Above the battery of a driverless truck sits a flat tray of control electronics. It needs a support on each side, spanning from the bulkhead to the front wall. Design that support.

Datum: bulkhead's front face, truck's centreline, ground. The front wall's rear face is 337 forward. The tray's underside is at 895. Its M6 screws come from above, 250 out from the centreline, 35 and 290 forward; the tray is 6 thick and the screws are 16 long. The battery's top is at 845 and must slide out sideways underneath.

On the right-hand side a connector shelf, 10 thick, joins the outer edge over the first 130 mm, its top level with the tray's underside.

The tray weighs about 6 kg, but a fitter may lean on it: take 500 N at mid-span. Quantity: 300 a year, two in each truck.

A flat bar shape does this: 337 long, 40 wide and 10 thick, laser cut from S355 and welded at both ends. It also ties the front wall to the bulkhead.

Leaning doesn't set the thickness. With free ends, 500 N × 337 / 4 = 42 N·m on a section of 40 × 10² / 6 = 667 mm³ gives 63 MPa, under a fifth of the 355 MPa at which S355 yields, and the welded ends lower that. The shelf and the screws set it: 10 mm matches the connector shelf, so their faces are level for welding, and takes the 10 mm of screw that comes through the tray.

The two M6 holes lie on the middle line, 20 from each edge, so the piece can be turned over for the other side. Its underside is at 885, which leaves the battery 40 mm to roll out.

The part in OpenSCAD (millimetres):

```openscad
// Tray rail, drawn as the right one: x from the truck's centreline, y forward from the load axle, so that the bulkhead's
// front face is at -1085; z = 0 is the rail's underside, 885 above the ground.

$fn = 96;

BULKHEAD_Y = -1085;
SHELF_T = 10;
WALL_Y = -740;
WALL_T = 8;
TRAY_RAIL_X = 250;
TRAY_HOLES = [for (y = [-1050, -795]) [TRAY_RAIL_X, y]];

module patch(u0, u1, v0, v1) {
    translate([u0, v0]) square([u1 - u0, v1 - v0]);
}

module holes(d, points) {
    for (p = points) translate(p) circle(d = d);
}

linear_extrude(height = SHELF_T)
    difference() {
        patch(TRAY_RAIL_X - 20, TRAY_RAIL_X + 20, BULKHEAD_Y, WALL_Y - WALL_T);
        holes(6, TRAY_HOLES);
    }
```
